Design the first link of a wafer-handling arm, from shoulder to elbow.
- Datum: the shoulder axis, underside; x toward the elbow, which is at x 140.
- Shoulder: a turning output face, 44 across, with six M4 threads on a circle of 33, the first at 30°.
- Elbow drive: flange 50 square on top, M3 screws on a 41 mm square; its body, 46 across, hangs 40 down.
- A cable bracket 26 wide hangs from the far end on two M3 screws, 16 apart.
- Loads: 3 N m of bending at the shoulder from what hangs beyond it; turning torque of 4 N m, 11 at peak.
- The fork at the arm's end has to stay level.
- Light, clean, 60 a year.

Stiffness for little weight is the aim, so this is a 6061 plate 14 thick, milled and anodised. It widens from 50 behind the shoulder to 58 at the far end, as the elbow's 46.1 bore needs metal round it.

Between the joints I mill a pocket 76 x 28 from below, 10 deep. That leaves a 4 mm skin on top and two side ribs. Such a section sags about 0.05 mm at the elbow under 3 N m, and the closed top gathers no dust.

The six M4 heads at the shoulder are sunk 4.5 mm. The elbow's bore centres its drive, which drops in from above. The plate ends at x 171, so 8 mm remain behind the bore, enough for the bracket's M3 threads, 5 deep.

CAD program (build123d, mm):

```python
"""Upper arm."""

from math import cos, radians, sin
from build123d import *

WAYS = {"+X": (1, 0, 0), "-X": (-1, 0, 0), "+Y": (0, 1, 0), "-Y": (0, -1, 0), "+Z": (0, 0, 1), "-Z": (0, 0, -1)}
CENTRE = [(0, 0)]
CUT = Mode.SUBTRACT


def both(half, middle=0):
    return middle - half, middle + half


def grid(us, vs):
    return [(u, v) for u in us for v in vs]


def square(side, centre=(0, 0)):
    return grid(both(side / 2, centre[0]), both(side / 2, centre[1]))


def polar(radius, angle, centre=(0, 0)):
    return centre[0] + radius * cos(radians(angle)), centre[1] + radius * sin(radians(angle))


def bolt_circle(d, count, start=0, centre=(0, 0)):
    return [polar(d / 2, start + 360 * i / count, centre) for i in range(count)]


def around(centres, pattern):
    return [(a + u, b + v) for a, b in centres for u, v in pattern]


CLEAR = {2: 2.4, 2.5: 2.9, 3: 3.4, 4: 4.5, 5: 5.5, 6: 6.6, 8: 9, 10: 11}
COUNTERBORE = {3: 6, 4: 8, 5: 10, 6: 11, 8: 15}
ACTUATORS = {11: {"flange": 60, "body": 56, "holes": square(49.5), "m": 4, "output": 44, "circle": bolt_circle(33, 6, 30)},
             8: {"flange": 50, "body": 46, "holes": square(41), "m": 3, "output": 34, "circle": bolt_circle(25.5, 6, 30)}}
LINK = 140
LINK_T = 14
LINK_END = LINK + 31
HANGER_SCREWS = grid(both(8), [LINK_T / 2])


def raise_sketch(sketch, axis, span, mode):
    low, high = sorted(span)
    plane = {"X": Plane.YZ.offset(low), "Y": Plane.XZ.offset(-low), "Z": Plane.XY.offset(low)}[axis]
    extrude(plane * sketch, amount=high - low, dir=WAYS["+" + axis], mode=mode)


def outline_of(corners):
    """A sketch through corners (u, v) or (u, v, radius)."""
    with BuildSketch(mode=Mode.PRIVATE) as sketch:
        Polygon(*[c[:2] for c in corners], align=None)
        for u, v, radius in (c for c in corners if len(c) == 3):
            fillet(sketch.vertices().sort_by_distance((u, v, 0))[0], radius)
    return sketch.sketch


def prism(axis, span, corners, mode=Mode.ADD):
    raise_sketch(outline_of(corners), axis, span, mode)


def pads(size, axis, span, points=CENTRE, r=0, mode=Mode.ADD):
    """Rectangles with corner radius r, centred on the points and extruded."""
    with BuildSketch(mode=Mode.PRIVATE) as sketch:
        with Locations(*points):
            RectangleRounded(*size, r) if r else Rectangle(*size)
    raise_sketch(sketch.sketch, axis, span, mode)


def block(xs, ys, zs, r=0, axis="Z", mode=Mode.ADD):
    """A box between limits; its edges along the axis have radius r."""
    span, us, vs = {"X": (xs, ys, zs), "Y": (ys, xs, zs), "Z": (zs, xs, ys)}[axis]
    pads((abs(us[1] - us[0]), abs(vs[1] - vs[0])), axis, span, [(sum(us) / 2, sum(vs) / 2)], r, mode)


def boss(d, axis, span, points=CENTRE, mode=Mode.ADD):
    with BuildSketch(mode=Mode.PRIVATE) as sketch:
        with Locations(*points):
            Circle(d / 2)
    raise_sketch(sketch.sketch, axis, span, mode)


def drill(d, axis, span, points=CENTRE):
    boss(d, axis, span, points, CUT)


def counterbore(m, axis, span, points, depth=None):
    """Holes for cap screws whose heads sink in at the first end of the span."""
    drill(CLEAR[m], axis, span, points)
    drill(COUNTERBORE[m], axis, (span[0], span[0] + (depth or m + 0.5) * (1 if span[1] > span[0] else -1)), points)


def actuator_seat(size, span, centre):
    drill(ACTUATORS[size]["body"] + 0.1, "Z", span, [centre])
    drill(ACTUATORS[size]["m"], "Z", span, around([centre], ACTUATORS[size]["holes"]))


root = 11
hanger = True

span, unit = (LINK_T, 0), ACTUATORS[root]
r = unit["output"] / 2 + 3
with BuildPart() as link:
    prism("Z", span, [(-r, -r, r - 2), (LINK_END, -29, 10), (LINK_END, 29, 10), (-r, r, r - 2)])
    block((30, LINK - 34), both(14), (0, LINK_T - 4), r=7, mode=CUT)
    drill(8, "Z", span)
    counterbore(unit["m"], "Z", span, unit["circle"], 4.5)
    actuator_seat(8, span, (LINK, 0))
    if hanger:
        drill(3, "X", (LINK_END - 5, LINK_END), HANGER_SCREWS)

result = link.part
```
